A small servo motor lies across a robot's forearm and drives the wrist through a toothed belt. This part carries the motor on the forearm's side and lets the belt be tensioned. Datum: the motor's axis; x runs along the belt.

- Motor: 60 mm square, 1.3 kg, pilot 50 mm and 3 mm high, four 4.5 mm holes on a 70 mm circle at 45°. It hangs inside the forearm with its shaft outward, and is fitted together with this part.
- Forearm: a window 72 mm along x and 82 mm high, in a flat face with four M4 threads at x ±43, y ±31.
- Belt centres: 170 mm, to be adjusted by ±2 mm.
- Belt load: 52 N at peak torque, plus tension.
- A cover's gasket leaves 84 mm of height.
- Sealed, dry space.
- 500 a year.

The belt needs ±2 mm, and the simplest slide is a flat plate with slots. S235 is laser cut, tapped in a jig and zinc plated.

The plate is 104 mm long, so it bridges the 72 mm window and bears on 16 mm of forearm at each end. It is 77 mm high, inside the cover's 84. The slots are 8.5 × 4.5 mm along the belt and give M4 screws their 4 mm of travel. Once tight, four screws at about 4 kN and a friction of 0.15 hold 2.4 kN, far above the belt's pull, so no jack screw is needed to keep the setting.

The motor is screwed on from behind, so its threads are in the plate. At 4.76 mm an M4 has nearly seven turns, and no nuts are needed. The central hole is 50.3 mm, an easy fit on the pilot: the belt's tension sets the position, not this bore.

The part in CadQuery (millimetres):

```python
"""J5 motor plate."""

import cadquery as cq

J5_MOTOR_PILOT = 50
J5_MOTOR_CIRCLE = 70
J5_MOTOR_SCREW = 4
MOTOR_PLATE_T = 4.76
J5_PLATE_SCREWS = [(43, 31), (-43, 31), (-43, -31), (43, -31)]

plate = (
    cq.Workplane("XY")
    .rect(104, 77)
    .extrude(MOTOR_PLATE_T)
    .edges("|Z")
    .fillet(6)
)

openings = (
    cq.Workplane("XY")
    .circle((J5_MOTOR_PILOT + 0.3) / 2)
    .pushPoints(J5_PLATE_SCREWS)
    .slot2D(8.5, 4.5)
    .extrude(MOTOR_PLATE_T)
)

holes = (
    cq.Workplane("XY")
    .polarArray(J5_MOTOR_CIRCLE / 2, 45, 360, 4)
    .circle(J5_MOTOR_SCREW / 2)
    .extrude(MOTOR_PLATE_T)
)

result = plate.cut(openings).cut(holes)
```
